A cam closes our circuit breaker by straightening a toggle. The toggle's lower half is a pair of equal links, which push the main shaft's lever round by 50°. Design the link.

Its two pins are 88.5 mm apart and Ø11.98. Measured from the lever's mid-plane, the lever reaches 10 mm to each side and the toggle's upper links, on the other pin, reach 10.4 mm. Our links run outside both. Neighbouring parts begin 18.5 mm from the mid-plane on the side of the pins' heads, which need 1.5 mm of that, and 19 mm on the side of their clips, which need 3.3 mm. Around each pin's axis, 20 mm is free.

The shaft resists with 152 N m at an arm of 57 mm, or 2.7 kN for the pair. Double it for the jolt of closing: each link then carries 2.7 kN, in compression. It works in an indoor cabinet, lightly greased. Make 1200 a year.

A straight, flat strut does this job, so the link is cut by laser from 4 mm S355 plate. A laser edge is too rough for a pin joint that swings at every operation; both holes are therefore cut 0.3 mm small and reamed to Ø12. Zinc plating comes before the reaming, as 8 µm of it on the wall would take 0.016 mm of the pin's 0.02 mm play. Grease protects the bare bores.

The 4 mm thickness fits the room. With its inner face 10.6 mm from the mid-plane, the link ends at 14.6 mm, and the pins' heads still clear the neighbours by 2.4 mm, their clips by 1.1 mm.

It is 22 mm wide with full round ends, which leaves 5 mm of steel round each hole. Under 2.7 kN the pin presses on its hole with 2700/(12 × 4) = 56 MPa, and the shank carries 2700/(22 × 4) = 31 MPa.

As a thin part in compression it could also buckle sideways. For pinned ends 88.5 mm apart that takes about 31 kN, eleven times the load, so it needs no rib or bend.

The model, in CadQuery:

```python
"""Main link. The origin is one pin's axis; z = 0 is the inner face, 10.6 mm from the lever's mid-plane."""

import cadquery as cq

LINK_T = 4
LINK_W = 22
PIN_D = 12
MAIN_LINK_L = 88.5

length = MAIN_LINK_L
width = LINK_W
thickness = LINK_T
first_hole = PIN_D
second_hole = PIN_D

result = (
    cq.Workplane("XY")
    .center(length / 2, 0)
    .slot2D(length + width, width)
    .extrude(thickness)
    .cut(cq.Workplane("XY").circle(first_hole / 2).extrude(thickness))
    .cut(cq.Workplane("XY").center(length, 0).circle(second_hole / 2).extrude(thickness))
)
```
